Each rotor blade of our quadcopter swings on a pivot that also holds it on the motor. An owner must be able to undo it with a small cross-head screwdriver.

From the motor's top face, z = 0, upward: the blade's root is 4.5 mm high with a 2.7 mm bore. At 3.5 mm above the root's underside the bore steps out to 4.4 mm. The blade needs some end play, and nothing may stand above its root by more than 0.1 mm. Downward: the motor's top is 2.2 mm thick, with an M1.6 × 0.35 thread right through it and moving parts close below.

At top speed the blade pulls sideways with 32 N, about 1.85 mm above z = 0. It also vibrates, and the pivot must not work loose. There are eight to an aircraft, which makes 800,000 a year.

At 800,000 a year the screw is cold headed from C10C steel, its thread is rolled and it is nickel plated. Nothing is cut.

A 2.5 mm shoulder, 3.7 mm high, seats on the motor. It is 0.2 mm longer than the blade's bore, so the screw can be driven tight while the blade still swings. The head is 4.2 mm across and 0.9 mm high, and ends at 4.6 mm, 0.1 mm above the root when the blade lies on the motor.

The shoulder also protects the thread. The blade's pull makes a moment of 32 × 1.85 = 59 N·mm. The shoulder's edge, 1.25 mm from the axis, turns it into a pull of 47 N on the thread, or 37 MPa over 1.27 mm². A plain M1.6 shank would have to take it all in bending.

Below the shoulder come 0.35 mm of plain neck and 1.85 mm of thread, which ends level with the underside of the motor's top. Thread lock holds it against vibration. The cross recess is 2 mm wide and 0.7 mm deep.

The model, in build123d:

```python
"""Blade screw. The shoulder bears on the bell and leaves the blade free to swing. It goes in with thread lock."""

import math
from build123d import *

MOTOR_THREAD = 1.6
MOTOR_PITCH = 0.35
SHOULDER_D, SHOULDER_H, BLADE_HEAD_D, BLADE_HEAD_H, BLADE_THREAD_L = 2.5, 3.7, 4.2, 0.9, 2.2
BLADE_SCREW_NECK, RECESS_DEPTH = 1.37, 0.7  # the blank for the rolled thread


def polar(radius, angle):
    return radius * math.cos(math.radians(angle)), radius * math.sin(math.radians(angle))


def turned(point, angle):
    return tuple(a + b for a, b in zip(polar(point[0], angle), polar(point[1], angle + 90)))


def outline(corners, inset=0.0):
    """A face through corners (x, y) or (x, y, radius), made smaller all round by inset."""
    if sum(a[0] * b[1] - a[1] * b[0] for a, b in zip(corners, [*corners[1:], corners[0]])) < 0:
        corners = corners[::-1]
    points, moved = [Vector(*c[:2]) for c in corners], []
    for k, point in enumerate(points):
        a, b = (point - points[k - 1]).normalized(), (points[(k + 1) % len(points)] - point).normalized()
        radius = corners[k][2] - inset * math.copysign(1, a.cross(b).Z) if len(corners[k]) > 2 else 0
        moved.append((point + Vector(-a.Y - b.Y, a.X + b.X) * (inset / (1 + a.dot(b))), radius))
    with BuildSketch() as sketch:
        Polygon(*[p for p, _ in moved], align=None)
        for point, radius in moved:
            if radius > 0.1:
                fillet(sketch.vertices().sort_by_distance(point)[0], radius)
    return sketch.face()


def cross_recess():
    arm, half = 1, 0.22
    return [turned(p, a) for a in (0, 90, 180, 270) for p in ((arm, -half), (arm, half), (half, half))]


def blade_screw_head():
    """Radius and height from the shoulder up."""
    top = SHOULDER_H + BLADE_HEAD_H
    return [(SHOULDER_D / 2, 0), (SHOULDER_D / 2, SHOULDER_H), (BLADE_HEAD_D / 2, SHOULDER_H), (BLADE_HEAD_D / 2, top - 0.2), (BLADE_HEAD_D / 2 - 0.2, top), (0, top)]


top = SHOULDER_H + BLADE_HEAD_H
with BuildPart() as screw:
    with BuildSketch(Plane.XZ):
        Polygon((0, -BLADE_THREAD_L), (MOTOR_THREAD / 2 - 0.2, -BLADE_THREAD_L), (MOTOR_THREAD / 2, 0.2 - BLADE_THREAD_L), (MOTOR_THREAD / 2, -MOTOR_PITCH),
                (BLADE_SCREW_NECK / 2, -MOTOR_PITCH), (BLADE_SCREW_NECK / 2, 0), *blade_screw_head(), align=None)
    revolve(axis=Axis.Z)
    extrude(outline(cross_recess()).moved(Pos(0, 0, top)), amount=-RECESS_DEPTH, mode=Mode.SUBTRACT)

result = screw.part
```
